An optical encoder's glass disc, 33 mm across, 1 mm thick and with a 14.5 mm bore, needs a carrier that holds it on the end of a motor shaft at up to 4,500 rpm. The shaft's stub is 7.99 mm across, with a flat 3.5 mm from the axis over its last 6 mm; counted forward from the stub's end, the disc's front face lies at 7.2 mm, the detector board fills the space from 8.4 to 10 mm beyond 10 mm below the axis, a fixed deck begins at 10 mm, and another board lies 2 mm behind the end. The disc must be set during assembly to a 0.3 mm gap from the photo sensor, which stands 0.9 mm high on the detector board, 14.5 mm below the axis, with its face at 7.5 mm; it must also be centred on its own tracks and keep its angle to the shaft; yearly need is 20,000.

Since the gap is set with a feeler, the hub has to slide on the stub and then lock. It has an 8 mm bore and two M3 set screws at 90 degrees, one of which lands on the stub's flat and fixes the angle. Free-cutting steel suits a small turned part with threads, and the 3 mm wall gives the screws five to six turns.

The bore and the disc's face are cut in one chucking, so the disc runs square. It is bonded to a 19 mm flange, 2.5 mm thick, which passes the detector board's edge with 0.5 mm to spare. The 14 mm body leaves 0.25 mm all round inside the glass, so that the disc can be moved until its tracks run true before the adhesive sets. The hub ends flush with the stub.

The part in CadQuery (millimetres):

```python
"""Disc hub. Slides on the stub until a feeler sets the optical gap; the screw on the stub's flat fixes its angle to the shaft.

Z = 0 is the hub's front face, 9.74 ahead of the stub's end, and Z runs rearward to that end.
stub_end and the "..._at" values are stations along the shaft, measured rearward from the motor's mounting face.
"""

import cadquery as cq

m3 = 3
stub_end = 105
flat_l = 6
bond_t = 0.04
pad_at = 88
base_t = 7
board_t = 1.6
sensor_size = (5, 5, 0.9)
optical_gap = 0.3
hub_d = 14
hub_bore_d = 8
hub_flange_d = 19
hub_flange_t = 2.5
hub_screw_turns = (0, 90)
base_top = pad_at + base_t
disc_at = base_top + board_t + sensor_size[2] + optical_gap
hub_at, hub_screw_at = disc_at - bond_t - hub_flange_t, stub_end - flat_l / 2


def turned(*profile):
    """Revolves a profile of (radius, z) about Z."""
    return cq.Workplane("XZ").polyline(profile).close().revolve(360, (0, 0, 0), (0, 1, 0))


hub_l = stub_end - hub_at

r, flange_r, bore_r = hub_d / 2, hub_flange_d / 2, hub_bore_d / 2
hub = turned((bore_r + 0.3, 0), (flange_r - 0.3, 0), (flange_r, 0.3), (flange_r, hub_flange_t), (r, hub_flange_t), (r, hub_l - 0.3), (r - 0.3, hub_l),
             (bore_r + 0.3, hub_l), (bore_r, hub_l - 0.3), (bore_r, 0.3))
screw_hole = cq.Workplane("YZ", origin=(0, 0, hub_screw_at - hub_at)).circle(m3 / 2).extrude(hub_d)
for turn in hub_screw_turns:
    hub = hub.cut(screw_hole.rotate((0, 0, 0), (0, 0, 1), turn))

result = hub
```
